Each side of our tractor's axle bay has a round service hole, 204 mm across, in a 25 mm steel cheek. It needs a lid that keeps the tyre's spray off the brake and encoder inside.

Measure from the hole's centre. With the wheel on, the tyre runs 16 mm outside the cheek. With the wheel off, a mechanic works through the wheel arch in the outer side plate, 98 mm further out. That plate hides everything above a line from 59 mm below centre, 197 mm ahead, to 16 mm above centre, 85 mm behind.

The lid carries no load but must come off with a hand tool. The cheek can be tapped anywhere outside the hole. 600 a year.

Only the lower part of the hole can be reached with a straight driver, so all the screws go there: two at 65 mm below centre and 95 mm to each side, and one at 116 mm below. They are M6, in 6.6 mm holes.

The outline follows from that. The top is a half circle of 110 mm radius, which laps the hole by 8 mm. The bottom is square with rounded corners and reaches 130 mm down, to give the lowest screw 14 mm of edge.

The lid is a flat laser-cut piece of 3 mm S235, powder coated. That is stiff enough to lie flat along the top, where no screw holds it. With a button head of about 3 mm it stands 6 mm off the cheek and leaves some 10 mm to the tyre. Being symmetrical, one part fits both sides.

CAD program (build123d, mm):

```python
"""Axle hatch. It keeps the tyre's spray off brake and encoder; its screws lie low, where a driver passes under the wheel arch.
The origin is the hole's centre on the cheek's outer face; +x points up and +z out to the tyre."""

import math
from build123d import *

CHEEK_T = 25
CHEEK_Y = 267
ACCESS_HATCH = (220, 130)
ACCESS_T = 3
ACCESS_HOLES = [(-65, -95), (-116, 0), (-65, 95)]
TYRE_D = 380
AXLE_Z = TYRE_D / 2
FIRST_M, FIRST_Z, FINAL_M, FINAL_Z = 1.5, (24, 108), 2, (17, 98)
LAY_X = FINAL_M * sum(FINAL_Z) / 2
MOTOR_X = LAY_X + FIRST_M * sum(FIRST_Z) / 2
CLEAR = {3: 3.4, 4: 4.5, 5: 5.5, 6: 6.6, 8: 9, 10: 11, 12: 13.5, 14: 15.5, 16: 17.5}
CUT = Mode.SUBTRACT
UNDER = (Align.CENTER, Align.CENTER, Align.MAX)
UP = (0, 0, 1)
LEFT = (0, -1, 0)
RIGHT = (0, 1, 0)


def sin(angle):
    return math.sin(math.radians(angle))


def tan(angle):
    return math.tan(math.radians(angle))


def facing(at, way, along=None):
    """A place whose z points that way."""
    return Plane(at, x_dir=along, z_dir=way).location


def spots(frame, points, z=0):
    return [frame * Pos(x, y, z) for x, y in points]


def each(frames, places):
    return [frame * place for frame in frames for place in places]


def face_through(points, radii):
    """A flat face through points in space, with corner radii."""
    runs = []
    for k, (p, r) in enumerate(zip(points, radii)):
        a, b = (points[k - 1] - p).normalized(), (points[(k + 1) % len(points)] - p).normalized()
        half = a.get_angle(b) / 2
        runs.append((p + a * (r / tan(half)), p + (a + b).normalized() * (r / sin(half) - r), p + b * (r / tan(half))) if r else (p,))
    edges = []
    for run, then in zip(runs, runs[1:] + runs[:1]):
        edges += [Edge.make_three_point_arc(*run)] if len(run) > 1 else []
        edges += [Edge.make_line(run[-1], then[0])] if (run[-1] - then[0]).length > 1e-6 else []
    return Face(Wire(edges))


def outline(*corners, r=0):
    """A sketch face through (x, y) or (x, y, radius); r rounds the corners that name no radius."""
    if sum(a[0] * b[1] - a[1] * b[0] for a, b in zip(corners, corners[1:] + corners[:1])) < 0:
        corners = corners[::-1]
    return face_through([Vector(c[0], c[1]) for c in corners], [c[2] if len(c) > 2 else r for c in corners])


def drill(places, d, depth, frame=Location(), start=0):
    """Holes under places that are given outside the piece's frame."""
    with Locations(*[frame.inverse() * place * Pos(0, 0, -start) for place in places]):
        Cylinder(d / 2, depth - start, align=UNDER, mode=CUT)


OUTWARD = [facing((0, 0, AXLE_Z), LEFT, UP), facing((0, 0, AXLE_Z), RIGHT, UP)]
ACCESS = each(OUTWARD, [Pos(MOTOR_X, 0, CHEEK_Y + CHEEK_T)])
ACCESS_SCREWS = each(ACCESS, spots(Pos(0, 0, ACCESS_T), ACCESS_HOLES))

half, low = ACCESS_HATCH[0] / 2, -ACCESS_HATCH[1]
with BuildPart() as hatch:
    with BuildSketch():
        add(outline((low, -half, 20), (half, -half, half), (half, half, half), (low, half, 20)))
    extrude(amount=ACCESS_T)
    drill(ACCESS_SCREWS[:3], CLEAR[6], ACCESS_T, ACCESS[0])

result = hatch.part
```
